On the lid of a culture vessel, 6 mm steel tubes and a 6 mm sensor are held at a chosen height by a small clamping ring, which must let them slide by hand once its cap is slackened half a turn. The ring sits on a fixed guide whose 6.2 mm bore widens to 7.6 mm over its top 3 mm. An M10 x 1 cap with a 9 mm core presses it down at 0.4 N m; the cap's flat roof, with a 6.2 mm hole, stands 4 mm above the guide's top when the clamping starts. The ring must seal 0.5 bar, may touch culture, and sees 121 °C steam; 900 a year are required.

The ring has to be soft enough to close on the tube and slippery enough to release it. PTFE does both and bears steam and culture. It is turned from rod.

The lower end is a cone with the seat's own taper, about 13° a side. It starts 1.5 mm deep in the 3 mm seat, so it has room below to be driven down and close inward. Its bore is 5.94 mm, which touches the 6 mm tube all round before the cap is tightened.

PTFE creeps under load. The cap presses with about 400 / (0.2 × 10) = 200 N, or 200 / 34 = 6 MPa on the ring's top. So the head widens over 1.5 mm to a solid 8.9 mm, which fills the cap's 9 mm core to 0.05 mm a side, and is 4 mm high, which fills the space up to the roof. The material has little room to flow aside and is pressed down into the seat.

The part in build123d (millimetres):

```python
"""Cone. Clamps and seals a tube of diameter d; the guide's top is at z = 0. Its head fills the cap, so that it can't flow aside."""

from build123d import *

FINE = 1  # pitch of the cap's thread
SMALL_D = 10  # diameter of the cap's thread
CAP_HEIGHT = 15
CAP_ROOF = 2
CAP_GRIP = 9
CONE_WALL, CONE_SEAT, CONE_PINCH = 0.8, 3, 0.06
DIP_D = 6


def turned(*points, mode=Mode.ADD):
    """Revolves an outline of (diameter, z) points about the z axis."""
    corners = [(d / 2, 0, z) for d, z in dict.fromkeys(points)]
    revolve(Face(Wire.make_polygon(corners)), Axis.Z, mode=mode)


def bore(d, z0, z1, low=0, high=0):
    """A bore from z0 to z1, with chamfers at its mouths."""
    turned((0, z0), (d + 2 * low, z0), (d, z0 + low), (d, z1 - high), (d + 2 * high, z1), (0, z1), mode=Mode.SUBTRACT)


d = DIP_D
height = CAP_HEIGHT - CAP_ROOF - CAP_GRIP
thread = SMALL_D

mouth, head = d + 2 * CONE_WALL, thread - FINE - 0.1
with BuildPart() as cone:
    turned((0, -CONE_SEAT / 2), (mouth - CONE_WALL + 0.1, -CONE_SEAT / 2), (mouth, 0), (head, 1.5), (head, height), (0, height))
    bore(d - CONE_PINCH, -CONE_SEAT, height)

result = cone.part
```
